For the cylinder that balances a robot's arm we need the rod, 300 a year. It only ever pulls, with 20 to 33.5 kN, at every move of the arm, over a stroke of 222 mm.

Take the piston's rear face as zero. The piston is 36 long: an M26 × 1.5 thread from the rear, then a plain 30 mm bore over its last 15 mm. Oil at up to 180 bar stands in front of the piston; the room behind it is vented and must stay dry.

The gland, with seals for a 40 mm rod, lies between 310 and 345 when the rod is fully in. The eye at the front has an M26 × 1.5 thread, 32 deep, and its face is at 349.4. Wood dust settles on the part that comes out.

The seals decide the surface. Dust and constant strokes would score a plain rod, so the 40 mm length is ground and hard chromed. It runs from a taper at the piston to the eye's face, 309 mm, and still stands about 4 mm out of the gland when fully in.

The weakest section is the run-out groove behind each thread, 23.8 mm across: 33,500 / 445 = 75 MPa, pulsing in one direction. 42CrMo4 bears that for good. The grooves, 3 mm wide, let the threads finish cleanly so that piston and eye seat on their shoulders.

At the piston, a 30 mm pilot centres the rod, which a thread alone can't do well. An O-ring groove in this pilot closes the path along the thread; without it, oil would creep into the dry room behind.

The rod is turned and threaded at both ends, then ground. The threads and the pilot are masked for the chrome: a layer of 0.02 mm would already take up the pilot's 0.04 mm of play in the piston. The chrome covers the taper too, whose two edges are rounded first; all of it is then polished for the seals.

The gland's seals are pushed on over the edge of the 40 mm length at the piston. A plain 0.8 mm chamfer would begin at 38.3 mm and spread them at 45 degrees, which can cut them. This edge therefore has a smooth taper of 20 degrees to the axis, 4 mm long, down to 37 mm. At full stroke the taper still ends 48 mm short of the gland: 310 - (40 + 222).

The piston keeps a shoulder from 31.6 mm, where the chamfer of its bore ends, to 37 mm, or 291 mm². Even with the thread tightened to twice the rod's pull, that is 67,000 / 291 = 230 MPa, and the piston's ductile iron yields only at 320.

The part in build123d (millimetres):

```python
"""Piston rod, along Z from the piston to the eye; the piston's rear face, the brief's zero, lies at z = 75."""

import math
from typing import NamedTuple
from build123d import *

class Facing(NamedTuple):
    """A round machined face; inside the diameter "inner" there is nothing to cut."""
    at: tuple
    d: float
    inner: float = 0


class Flat(NamedTuple):
    """A rectangular machined pad; the cutter stays inside one that is walled."""
    at: tuple
    length: float
    width: float
    walled: bool = False


class Slot(NamedTuple):
    """The seat of a bolt's head, milled in from the edge that lies at an angle to X."""
    at: tuple
    d: float
    angle: float


class Seat(NamedTuple):
    """A bore with a lead-in chamfer; "cored" is the hole that is there before."""
    at: tuple
    d: float
    depth: float
    cored: float = 0
    ground: bool = False


class Spigot(NamedTuple):
    """An outside diameter, machined down from "rough"."""
    at: tuple
    d: float
    depth: float
    rough: float
    ground: bool = False


class LeadIn(NamedTuple):
    """The cone at the far end of a bore that leads a motor's O-ring in."""
    at: tuple
    d: float


class Rim(NamedTuple):
    """The chamfer round the machined face of a cast boss that stands "depth" high."""
    at: tuple
    d: float
    depth: float


class Track(NamedTuple):
    """A machined face or groove on an arc: between two radii, and so many degrees to each side of +Y."""
    at: tuple
    radii: tuple
    half: float
    depth: float = 0


class Notch(NamedTuple):
    """A mastering notch: a V of 90 degrees that runs at an angle to X."""
    at: tuple
    length: float
    angle: float = 0


class Holes(NamedTuple):
    """Like holes: "drill" and "tap through" break out; "blind", "tap", "ream" and "spot" have a floor."""
    at: list
    d: float
    depth: float
    kind: str = "drill"
    fine: float = 0


class Turned(NamedTuple):
    """From z = start: steps (diameter, up to z, and the diameter there if it tapers) outside and inside,
    and grooves (mouth diameter, floor diameter, z, width)."""
    start: float
    outside: list
    inside: list = ()
    grooves: list = ()


WAYS = {"+X": (1, 0, 0), "-X": (-1, 0, 0), "+Y": (0, 1, 0), "-Y": (0, -1, 0), "+Z": (0, 0, 1), "-Z": (0, 0, -1)}


def plane(at, up):
    """The plane through a point that looks along a named axis or a vector."""
    way = Vector(WAYS[up] if isinstance(up, str) else up).normalized()
    across = Vector(0, 1, 0) if abs(way.X) > 0.9 else Vector(1, 0, 0)
    return Plane(at, across - way * across.dot(way), way)


def polar(r, angle, about=(0, 0)):
    return about[0] + r * math.cos(math.radians(angle)), about[1] + r * math.sin(math.radians(angle))


STOCK = 3  # on the machined faces of castings
LEAD_IN = 1  # on milled seats
RING_LEAD, RING_LEAD_ANGLE = 2, 30  # where a motor's O-ring enters
EDGE = 0.8  # chamfer on turned corners
PLAY = 0.04  # off the shaft of a slip fit
PITCH = {3: 0.5, 4: 0.7, 5: 0.8, 6: 1, 8: 1.25, 10: 1.5, 12: 1.75, 16: 2, 20: 2.5, 24: 3}
POINT, JIG_POINT = 140, 118  # of the mill's drills, and of those that are used in a jig
RELIEF = 3  # width of the groove at a thread's end
A2_Y, A2_Z = 350, 750
GLAND_DEPTH = 2.4
GLAND_W = 4
TRACK_CORNER = 11
NOTCH_DEPTH = 2
BALANCER_AT = (-335, 630)
LUG_R = 195
BALANCER_L = math.dist((A2_Y, A2_Z), BALANCER_AT) - LUG_R
PISTON_L = 36
PISTON_AT = 75
PISTON_ROD_D = 40
SEAL_TAPER = (37, 4)  # 20 degrees: it opens the gland's seals as they are pushed on from the piston's end
PISTON_PILOT = (30, 14)
EYE_NECK, EYE_THREAD, EYE_THREAD_L = 76, (26, 1.5), 29
PISTON_TO = PISTON_AT + PISTON_L
ROD_TO = BALANCER_L - EYE_NECK
PILOT_FROM = PISTON_TO - PISTON_PILOT[1]
PILOT_RING = (PISTON_PILOT[0], PISTON_PILOT[0] - 2 * GLAND_DEPTH, PILOT_FROM + 5, GLAND_W)
PISTON_ROD = Turned(PISTON_AT, [(EYE_THREAD[0], PILOT_FROM), (PISTON_PILOT[0] - PLAY, PISTON_TO), (PISTON_ROD_D - 0.06, ROD_TO), (EYE_THREAD[0], ROD_TO + EYE_THREAD_L)],
                    grooves=[PILOT_RING, *[(EYE_THREAD[0], EYE_THREAD[0] - 2.2, z, RELIEF) for z in (PILOT_FROM - RELIEF, ROD_TO)]])


def belt(circles, grow=0):
    """The outline of tangents and arcs that runs anticlockwise round circles (x, y, r); a negative r is a hollow."""
    circles = [(x, y, r + grow) for x, y, r in circles]
    pairs = list(zip(circles, circles[1:] + circles[:1]))
    leaves = [math.degrees(math.atan2(b[1] - a[1], b[0] - a[0]) - math.asin((b[2] - a[2]) / math.dist(a[:2], b[:2]))) - 90 for a, b in pairs]
    with BuildSketch() as outline:
        with BuildLine():
            for k, (a, b) in enumerate(pairs):
                turn = (leaves[k] - leaves[k - 1]) % 360 - 360 * (a[2] < 0)
                ThreePointArc(*[polar(a[2], leaves[k - 1] + turn * f, a) for f in (0, 0.5, 1)])
                Line(polar(a[2], leaves[k], a), polar(b[2], leaves[k], b))
        make_face()
    return outline.sketch


def arc_band(radii, half, corner):
    """The band between two radii, so many degrees to each side of +Y, with round corners."""
    with BuildSketch() as outline:
        Circle(radii[1])
        Circle(radii[0], mode=Mode.SUBTRACT)
        Polygon((0, 0), polar(2 * radii[1], 90 - half), polar(2 * radii[1], 90 + half), align=None, mode=Mode.INTERSECT)
        fillet(outline.vertices(), corner)
    return outline.sketch


def turned(points, radius=0):
    """A solid of revolution about Z from its (r, z) outline, with its corners rounded if a radius is given."""
    with BuildPart() as part:
        with BuildSketch(Plane.XZ) as outline:
            Polygon(*points, align=None)
            if radius:
                fillet([v for v in outline.vertices() if v.X > 0 and points[0][1] < v.Y < points[-1][1]], radius)
        revolve(axis=Axis.Z)
    return part.part


def drill_size(holes):
    """Diameter and full-diameter depth of the drill that comes first."""
    pitch = holes.fine or PITCH.get(holes.d, 0)
    core = round(holes.d - pitch, 1)
    return {"tap": (core, holes.depth + 2 * pitch), "tap through": (core, holes.depth), "ream": (holes.d - 0.3, holes.depth + 0.5)}.get(holes.kind, holes[1:3])


def cut_outline(cut, point):
    """The (r, z) outline of what a machined feature takes away, from its mouth."""
    r = cut.d / 2
    if isinstance(cut, Facing):
        return [(cut.inner / 2, 0), (r, 0), (r, STOCK + 1), (cut.inner / 2, STOCK + 1)]
    if isinstance(cut, Seat):
        return [(0, -cut.depth), (r, -cut.depth), (r, -LEAD_IN), (r + LEAD_IN + 0.2, 0.2), (0, 0.2)]
    if isinstance(cut, LeadIn):
        flare = math.tan(math.radians(RING_LEAD_ANGLE))
        return [(0, -0.2), (r + (RING_LEAD + 0.2) * flare, -0.2), (r - flare, RING_LEAD + 1), (0, RING_LEAD + 1)]
    if isinstance(cut, Rim):
        return [(r + 0.5, -LEAD_IN - 0.5), (r + 0.5, 0.2), (r - LEAD_IN - 0.2, 0.2)]
    if isinstance(cut, Spigot):
        return [(r, -cut.depth), (cut.rough / 2 + 1, -cut.depth), (cut.rough / 2 + 1, 0.2), (r - LEAD_IN - 0.2, 0.2), (r, -LEAD_IN)]
    if cut.kind in ("drill", "tap through", "spot"):
        floor = -cut.depth - (cut.kind != "spot")
        return [(0, floor), (r, floor), (r, 2), (0, 2)]
    d, depth = drill_size(cut)
    step = [(d / 2, -cut.depth), (r, -cut.depth)] if d < cut.d else []
    return [(0, -depth - d / 2 / math.tan(math.radians(point / 2))), (d / 2, -depth), *step, (r, 2), (0, 2)]


def machine(cuts, jig=()):
    """Takes the listed faces, seats and holes off the part that is being built, side by side."""
    tools = []
    for up, cut in [*((up, cut) for up in cuts for cut in cuts[up]), *jig]:
        if isinstance(cut, Flat):
            tool = Solid.make_box(cut.length, cut.width, STOCK + 1, Plane((-cut.length / 2, -cut.width / 2, 0)))
        elif isinstance(cut, Slot):
            tool = Solid.extrude(belt([(0, 0, cut.d / 2), (*polar(cut.d, cut.angle), cut.d / 2)]).face(), (0, 0, STOCK + 1))
        elif isinstance(cut, Track):
            tool = Solid.extrude(Pos(Z=-cut.depth) * arc_band(cut.radii, cut.half, TRACK_CORNER).face(), (0, 0, cut.depth + STOCK + 1))
        elif isinstance(cut, Notch):
            tool = Rot(Z=cut.angle) * Pos(-cut.length / 2, 0, -NOTCH_DEPTH) * Rot(X=45) * Solid.make_box(cut.length, 2 * NOTCH_DEPTH, 2 * NOTCH_DEPTH)
        else:
            tool = turned(cut_outline(cut, JIG_POINT if (up, cut) in jig else POINT)).solid()
        tools += [plane(at, up) * tool for at in (cut.at if isinstance(cut, Holes) else [cut.at])]
    if tools:
        add(tools, mode=Mode.SUBTRACT)


def washer(bore, d, length, start=0):
    return turned([(bore / 2, start), (d / 2, start), (d / 2, start + length), (bore / 2, start + length)])


def stepped(start, steps, bore=False):
    """The (r, z) line of a shaft or bore from steps (diameter, up to z), with its corners chamfered."""
    out, s = [], -1 if bore else 1
    for k, (d, end, *taper) in enumerate(steps):
        r, last, c = d / 2, (taper or [d])[0] / 2, EDGE
        proud = [not 0 <= j < len(steps) or s * (d - steps[j][0]) > 2 * c for j in (k - 1, k + 1)]
        out += [(r - s * c, start), (r, start + c)] if proud[0] else [(r, start)] * (not taper)
        out += [(last, end - c), (last - s * c, end)] if proud[1] else [(last, end)]
        start = end
    return out


shape = PISTON_ROD
jig = ()

outside = stepped(shape.start, shape.outside)
inside = stepped(shape.start, shape.inside, True) if shape.inside else [(0, shape.start), (0, outside[-1][1])]
with BuildPart() as part:
    add(turned(outside + inside[::-1]))
    # The cutter of the seals' taper runs on past both of its ends
    foot, rise, length = SEAL_TAPER[0] / 2, (shape.outside[2][0] - SEAL_TAPER[0]) / 2, SEAL_TAPER[1]
    add(turned([(foot - rise, PISTON_TO - length), (foot + 2 * rise, PISTON_TO - length), (foot + 2 * rise, PISTON_TO + 2 * length)]), mode=Mode.SUBTRACT)
    for d, floor, start, width in shape.grooves:
        add(washer(*sorted((floor, d + math.copysign(1, d - floor))), width, start), mode=Mode.SUBTRACT)
    machine({}, jig)

result = part.part
```
